An air cylinder drives the indexing motion of a dividing head. Its straight stroke has to turn a pinion on the spindle, and this part makes the connection. It must last one million strokes, in grease.

Positions are from the spindle axis, with the cylinder extended:
- Pinion: module 2, 40 teeth, 20 degrees, 18 mm wide.
- Piston rod: 50 mm below the axis, end face 29 mm to the cylinder side, M10 thread 15 mm deep. It draws back 67 mm.
- Two rollers, 19 mm across, take the tooth separating force from below. Their tops are 62 mm below the axis; one stands under it, the other 22 mm to the cylinder side.
- On the cylinder side the part enters a 30 mm round bore in line with the rod.
- The far wall is 75 mm from the axis.
- Cylinder force: 1,374 N (0.7 MPa on a 50 mm bore).

We build 300 heads a year, with one in each.

The bar is 16 x 24 mm. Its diagonal of 28.8 mm just passes the 30 mm bore, which it enters when the cylinder draws back. The 24 mm height puts the rod in the middle, the back on the rollers and the pitch line 40 mm below the spindle axis.

Length follows from the rollers. They stand 22 mm apart and the stroke is 67 mm, so 102 mm leaves 6 to 7 mm of bar beyond the outer roller at each end of the stroke. Fourteen tooth gaps cover the stroke and the teeth in mesh at both ends. They start about where the 15 mm deep M10 hole stops, so the thread keeps nearly its full wall.

It is milled in 42CrMo4 and hardened, for wear on teeth and back. With the whole force at a tooth's tip, the root sees 1,374 x 4.5 / (16 x 4.9² / 6) = 97 MPa. Each gap is 0.08 mm wide of nominal, for backlash. The separating force, 1,374 x tan 20° = 500 N, goes straight down into the rollers.

The model, in CadQuery:

```python
"""Rack. The origin is the centre of the rod's end face: x runs away from the cylinder, y up to the teeth, z along the spindle.

With the cylinder extended, the spindle axis is at x = 29, y = 50.
"""

from math import pi, radians, tan
import cadquery as cq

INDEX = dict(stroke=70, thread=10, out=6)
ADAPTER_T = 15
SEAT_Y = -87
INDEX_Y = SEAT_Y - ADAPTER_T
RESERVE = 3  # stroke left unused at the extended end, where the head stops the cylinder short
TRAVEL = INDEX["stroke"] - RESERVE
MODULE, TEETH, PRESSURE_ANGLE, BACKLASH = 2, 40, 20, 0.08
PITCH_R = MODULE * TEETH / 2
RACK_DROP = 50
RACK_L = 102
RACK_W = 16
RACK_H = 24
RACK_GAPS = range(-2, 12)
RACK_TAP = 15
RACK_Y = INDEX_Y + INDEX["out"] + TRAVEL


flank = [(pi * MODULE / 4 + BACKLASH / 2 + h * tan(radians(PRESSURE_ANGLE)), h) for h in (-1.25 * MODULE, MODULE)]
gap = (
    cq.Workplane("XY")
    .polyline([*flank, *[(-u, v) for u, v in flank[::-1]]])
    .close()
    .extrude(RACK_W / 2, both=True)
)

rack = cq.Workplane("XY").box(RACK_L, RACK_H, RACK_W, centered=(False, True, True))
for k in RACK_GAPS:
    rack = rack.cut(gap.translate((k * pi * MODULE - RACK_Y, RACK_DROP - PITCH_R, 0)))
rack = rack.faces("<X").workplane(origin=(0, 0, 0)).hole(INDEX["thread"], RACK_TAP)

result = rack
```
